In a pneumatic gripper, a stem passes from the air cylinder into a slot where greased jaws move among some chips. This part guides the stem and holds its seal. The datum is the flat end of the spring chamber, with the slot above it.

- Above the datum, a reamed 20 mm hole runs 7 mm up into the slot's pocket.
- Below it, the chamber is 43 mm wide and holds a spring of 32.6 mm inside diameter. The piston comes up to 47.9 mm below the datum.
- The stem is hardened stainless steel, 15.93 mm thick, and slides 31.7 mm.
- The seal is a 16 × 2.5 nitrile O-ring.
- Stem that has stood in the pocket must never reach the seal.
- Air at 7 bar acts from below. Side load comes when one jaw touches first.
- Needed: 300 a year, for 5 million cycles each.

The clean-stem rule sets the length. The seal must lie more than the 31.7 mm stroke below the pocket, so the body reaches 31 mm below the datum and carries the seal's groove 1.5 mm from its lower end. The groove's top edge is then 33.2 mm from the pocket, and no scraper is needed. The bore above it gives the stem about 30 mm of guidance against side load.

Phosphor bronze runs well against a hardened stainless stem. Neck and bore are turned in one chucking so that they run true to each other; the groove is cut from the other end.

The neck is 20.04 mm across and presses into the 20 mm hole up to a shoulder. Air pushes the bush onto that shoulder, never off it. The body is 24 mm across, which leaves 4.3 mm to the spring all round and 1.95 mm of wall behind the groove. The groove, 20.1 mm across, squeezes the 2.5 mm cord by about 17%.

The part in CadQuery (millimetres):

```python
"""Rod bush, neck up. Its lower end lies on z = 0, and the datum, where its shoulder seats, at z = 31."""

import cadquery as cq

EDGE, FINE_EDGE = 0.5, 0.3  # broken edges and lead-ins
POCKET_Z = 119  # this and CHAMBER_Z, the datum, are heights from the lower end of the gripper's body
CHAMBER_Z = 112
BUSH_SEAT_D = 20
ROD_D = 16
BUSH_D, BUSH_L = 24, 31
BUSH_NECK_D, BUSH_NECK_L = BUSH_SEAT_D + 0.04, POCKET_Z - CHAMBER_Z
GLAND_D, GLAND_L, GLAND_Z = 20.1, 3.3, 1.5  # groove of the rod seal, from the bush's lower end

top = BUSH_L + BUSH_NECK_L
bush = (
    cq.Workplane("XZ")
    .polyline([
        (ROD_D / 2 + FINE_EDGE, 0), (BUSH_D / 2 - EDGE, 0), (BUSH_D / 2, EDGE), (BUSH_D / 2, BUSH_L), (BUSH_NECK_D / 2, BUSH_L),
        (BUSH_NECK_D / 2, top - 2 * EDGE), (BUSH_NECK_D / 2 - FINE_EDGE, top), (ROD_D / 2 + EDGE, top), (ROD_D / 2, top - EDGE), (ROD_D / 2, FINE_EDGE),
    ])
    .close()
    .revolve(360, (0, 0, 0), (0, 1, 0))
)
gland = cq.Workplane("XY").workplane(offset=GLAND_Z).circle(GLAND_D / 2).extrude(GLAND_L)

result = bush.cut(gland)
```
